- Lid over the electronics of a crop-spraying drone; keeps out rain, spray and the hose. Lifted off for repairs.
- Datum: body centre on the seam with the lower shell; x right, y forward, z up.
- Seam outline: flats 66 mm wide at 184 mm from the centre every 60° from +x, flats 80 mm wide at 183 mm between the side arms, a nose point at y = 218.
- The lower shell's lip rises 2.9 mm, 1.3 mm inside the outline.
- Six rubber collars of 54 mm diameter are centred on the seam, one per arm.
- Seven 2.2 mm tapping screws at z = 6.5: (0, -175.8), (±160.5, ±88), (±28.5, 199). Each bites in a tab of the lower shell that stands up to z = 11 inside the canopy's wall; the tab's outer face is 2.55 mm inside the outline at the seam and 3.15 mm at its top.
- Under it: boxes up to z = 55 at y = ±52, near x = 0; screw heads to z = 34, up to 172 mm from the centre.
- Top no higher than z = 110.
- Sun, farm chemicals, -20 to 50 °C. 1,000 a year.

Sun and knocks point to ASA, which weathers better than ABS. At 1,000 a year an injection mould pays, and it gives the stepped rim that a thermoformed lid would need machined.

The skin is 2.5 mm thick. Its side walls lean 3 degrees, so it leaves the mould easily. The collar openings are half-rounds, open at the rim, and need no slides. The seven 2.5 mm screw holes would lie across the mould's opening, so they are drilled afterwards.

Inside the rim a step 3.2 mm high takes the lower shell's lip. The canopy's outer edge hangs over that lip, and water runs off outside the joint.

A large plain dome this thin would drum and dent. A raised spine and two shoulders with sloping sides break it up and stiffen it. Hollow corners have a 1.25 mm radius. The top reaches about 94 mm above the seam.

The model, in FreeCAD:

```python
"""Canopy. Here the seam lies at z = ARM_Z, not at the brief's z = 0."""

import math
import FreeCAD as App
import Part
from FreeCAD import Vector

ARM_Z = 490
ARMS = range(6)
WALL = 2.5
CORNER = WALL / 2
FACE_R, FACE_HALF = 184, 33  # the flat that each arm leaves by
BAY_R, BAY_HALF, NOSE_Y = 183, 40, 218
LEAN = 3
TIER_Z, TIER_SLOPE = 530, 0.7
ROOF, SHOULDER, SPINE = (0, 0, 557, 550), (60, 5, 563, 280), (-7, 12, 584, 350)  # crowns: x, y, top, radius; the spine's two halves meet in a crease
SPINE_PLAN = [(56, -200), (112, -5), (108, 95), (46, 230)]
SHOULDER_PLAN = [(30, -150), (88, -150), (152, -10), (148, 60), (118, 155), (30, 155)]
RIM_SCREW_Z = 496.5
COLLAR_NECK = 54


def tan(degrees):
    return math.tan(math.radians(degrees))


def turned(points, degrees):
    c, s = math.cos(math.radians(degrees)), math.sin(math.radians(degrees))
    return [(x * c - y * s, x * s + y * c) for x, y in points]


def both_sides(half):
    """An outline from its right half, anticlockwise."""
    return [*half, *((-x, y) for x, y in reversed(half) if x)]


def inset(outline, by):
    """An anticlockwise outline with every side moved inward."""
    out = []
    for a, b, c in zip(outline[-1:] + outline[:-1], outline, outline[1:] + outline[:1]):
        m, n = (Vector(p[1] - q[1], q[0] - p[0], 0).normalize() for p, q in ((a, b), (b, c)))
        corner = Vector(b[0], b[1], 0) + (m + n) * (by / (1 + m.dot(n)))
        out.append((corner.x, corner.y))
    return out


def faceted(outline, levels):
    """A solid with flat facets through levels (z, inset) of one outline."""
    wires = []
    for z, by in levels:
        points = [Vector(x, y, z) for x, y in inset(outline, by)]
        wires.append(Part.makePolygon(points + points[:1]))
    return Part.makeLoft(wires, True, True)


def normal_at(face, point):
    return face.normalAt(*face.Surface.parameter(point))


def creases(part, least=3, hollow=None):
    """The edges at which two faces meet at more than that angle: all of them, or only the hollow or only the proud ones."""
    found = []
    for edge in part.Edges:
        faces = part.ancestorsOfType(edge, Part.Face)
        if len(faces) == 2 and edge.Length > 0.001:
            middle = edge.valueAt(edge.getParameterByLength(edge.Length / 2))
            a, b = (normal_at(face, middle) for face in faces)
            if math.degrees(a.getAngle(b)) > least:
                # a step along a - b enters the material only at a hollow edge
                if hollow is None or part.isInside(middle + (a - b) * 0.1, 1e-6, False) == hollow:
                    found.append(edge)
    return found


def block(x0, x1, y0, y1, z0, z1):
    return Part.makeBox(x1 - x0, y1 - y0, z1 - z0, Vector(x0, y0, z0))


ARM = [App.Placement(Vector(0, 0, ARM_Z), App.Rotation(Vector(0, 0, 1), 60 * k)) for k in ARMS]


def arm_face(k):
    return turned([(FACE_R, -FACE_HALF), (FACE_R, FACE_HALF)], 60 * k)


def bay(angle):
    return turned([(BAY_R, -BAY_HALF), (BAY_R, BAY_HALF)], angle)


BODY_PLAN = both_sides([*arm_face(5), *bay(-30), *arm_face(0), *bay(30), *arm_face(1), (0, NOSE_Y)])
NOSE_FLANK = (Vector(*arm_face(1)[1], 0), Vector(0, NOSE_Y, 0))


def rim_places():
    """The canopy's seven screws: each on the seam's outline, z outward."""
    a, b = NOSE_FLANK
    spot, out = a + (b - a) * 0.55, Vector(b.y - a.y, a.x - b.x, 0).normalize()
    flats = [((0, arm_face(5)[0][1]), (0, -1)), *((turned([(BAY_R, aside)], t)[0], turned([(1, 0)], t)[0]) for t, aside in ((-30, 4), (30, -4), (150, 4), (210, -4))),
             *(((s * spot.x, spot.y), (s * out.x, out.y)) for s in (1, -1))]
    return [App.Placement(Vector(*at, ARM_Z), App.Rotation(Vector(-way[1], way[0], 0), Vector(0, 0, 1), Vector(*way, 0), "ZXY"))
            for at, way in flats]


RIM = rim_places()
RIM_SCREW = [rim * App.Placement(Vector(0, 0, 0), App.Rotation(Vector(1, 0, 0), -LEAN))
             * App.Placement(Vector(0, RIM_SCREW_Z - ARM_Z, 0), App.Rotation()) for rim in RIM]


def crown(x, y, top, radius, wall):
    ball = Part.makeSphere(radius - wall)
    # poles to the sides and seam underneath, clear of the skin
    ball.Placement = App.Placement(Vector(x, y, top - radius), App.Rotation(Vector(0, 1, 0), 90))
    return ball


def tier(plan, wall):
    step = wall * math.hypot(1, TIER_SLOPE)
    return faceted(plan, [(z, (z - TIER_Z) * TIER_SLOPE + step) for z in (505, 590)])


def with_mirrored(shape):
    return [shape, shape.mirror(Vector(0, 0, 0), Vector(1, 0, 0))]


def canopy_body(wall=0.0):
    """The canopy's skin, or the room that wall inside it."""
    body = crown(*ROOF, wall).common(block(-230, 230, -230, 230, ARM_Z - 5, 600))
    spine = crown(*SPINE, wall).common(tier(both_sides(SPINE_PLAN), wall)).common(block(0, 230, -260, 260, ARM_Z, 600))
    body = body.fuse(with_mirrored(spine.Solids[0]))
    shoulder = crown(*SHOULDER, wall).common(tier(SHOULDER_PLAN, wall))
    body = body.fuse(with_mirrored(shoulder.Solids[0]))
    body = body.common(faceted(BODY_PLAN, [(z, wall + (z - ARM_Z) * tan(LEAN)) for z in (ARM_Z - bool(wall), 600)]))
    return body.Solids[0]


def arm_openings():
    openings = []
    for arm in ARM:
        opening = Part.makeCylinder(COLLAR_NECK / 2, 17)
        opening.Placement = arm * App.Placement(Vector(FACE_R - 12, 0, 0), App.Rotation(Vector(0, 1, 0), 90))
        openings.append(opening)
    return openings


def screw_holes():
    holes = []
    for at in RIM_SCREW:
        hole = Part.makeCylinder(2.5 / 2, 5)
        hole.Placement = at * App.Placement(Vector(0, 0, -4), App.Rotation())
        holes.append(hole)
    return holes


def canopy_room():
    room = canopy_body(WALL)
    return room.makeFillet(CORNER, [e for e in creases(room, hollow=False) if e.CenterOfMass.z > ARM_Z])


drilled = True

canopy = canopy_body()
canopy = canopy.makeFillet(CORNER, creases(canopy, 25, hollow=True))  # the feet of the spine and the shoulders
canopy = canopy.cut(canopy_room())
canopy = canopy.cut(faceted(BODY_PLAN, [(ARM_Z - 1, 1.15), (ARM_Z + 3.2, 1.4)]))  # rebate for the lower shell's lip
canopy = canopy.cut(arm_openings())
if drilled:
    canopy = canopy.cut(screw_holes())

result = canopy
Part.show(result)
```
